This is the turning shell of a drone motor that hangs shaft down, with the propeller under it. Heights are from the lower face of the lower bearing's inner ring, which is 10.6 mm in outside diameter.

- Shaft: 8.02 mm, pressed in; its 10 mm head stops 7.3 mm below.
- Magnet ring: 65.3 mm outside, 9 mm long, 36 g, from 0.5 to 9.5 mm above.
- Fixed windings reach 0.8 mm below, from 19 to 28 mm radius. Inside them the fixed bearing tube, 22 mm outside, ends at height 0. A fixed skirt ends 10 mm above.
- Propeller hub: seats 4.5 mm below, with a 12.15 mm centre bore and two M3 screws at ±10 mm.
- 1.4 N m, 48 N of upward thrust, 5,000 rpm.
- The windings need cooling air.
- 40,000 a year, for outdoor use.

At 40,000 a year a windowed cup is a die casting, here in A380. Its magnet seat and shaft bore are then turned in one chucking, so the magnets run true to the shaft.

The rim is 68 mm outside at its mouth, and 1.15 to 1.3 mm thick round the magnets. At 5,000 rpm they load it with 0.036 × 0.031 × 524² / 2π = 49 N of hoop tension, about 4 MPa. A 2 mm web closes the bottom and clears the windings by 0.7 mm.

In the middle a raised ring of 10.4 mm touches only the bearing's inner ring, and passes thrust straight into it. A 12 mm pilot below centres the propeller, and also lengthens the press fit to about 7 mm.

Six windows in the web let air through. They widen inward by 7°, so the two die halves can shut on each other there.

CAD program (CadQuery, mm):

```python
"""Motor bell. z is up; the lower face of the lower bearing's inner ring is at z = -47."""

import cadquery as cq

M3 = 3
STATOR_Z = -46
MAGNET_RING_D = 65.3
SHAFT_D = 8
BEARINGS_Z = (-38, -47)
SHAFT_HEAD = (10, 1.2)
BELL_D, BELL_TOP, BELL_Z, HUB_Z, BELL_PILOT_D = 68, -37.5, -50.5, -51.5, 12
BELL_WINDOW_DRAFT = 7  # the cooling windows widen inward
HUB_T = 4
HUB_SCREW_X = 10


def spun(profile):
    """Revolves a profile of (diameter, height) about the z axis."""
    points = [(d / 2, z) for d, z in profile]
    return cq.Workplane("XZ").polyline(points).close().revolve(360, (0, 0, 0), (0, 1, 0))


web, top, tip = BELL_Z + 2, BEARINGS_Z[1], HUB_Z - HUB_T + SHAFT_HEAD[1]
seat = MAGNET_RING_D + 0.1
bell = spun([(SHAFT_D, tip), (BELL_PILOT_D - 0.2, tip), (BELL_PILOT_D, HUB_Z), (28, HUB_Z), (30, BELL_Z), (BELL_D - 2.4, BELL_Z), (BELL_D - 0.4, BELL_Z + 1),
             (BELL_D, BELL_TOP), (seat, BELL_TOP), (seat, STATOR_Z - 0.5), (63, STATOR_Z - 0.5), (62, web), (29, web), (27, top - 0.5),
             (10.6, top - 0.5), (10.4, top), (SHAFT_D + 0.6, top), (SHAFT_D, top - 0.3)])

# cooling windows
window = (
    cq.Workplane("XY")
    .placeSketch(cq.Sketch().rect(12.5, 13).vertices().fillet(3.5))
    .extrude(2.2, taper=-BELL_WINDOW_DRAFT)
    .val()
)
windows = (
    cq.Workplane("XY", origin=(0, 0, BELL_Z))
    .polarArray(22.6, 30, 360, 6)
    .eachpoint(lambda loc: window.moved(loc), True)
)
bell = bell.cut(windows)

screws = (
    cq.Workplane("XY", origin=(0, 0, HUB_Z))
    .pushPoints([(HUB_SCREW_X, 0), (-HUB_SCREW_X, 0)])
    .circle(M3 / 2)
    .extrude(5)
)
result = bell.cut(screws)
```
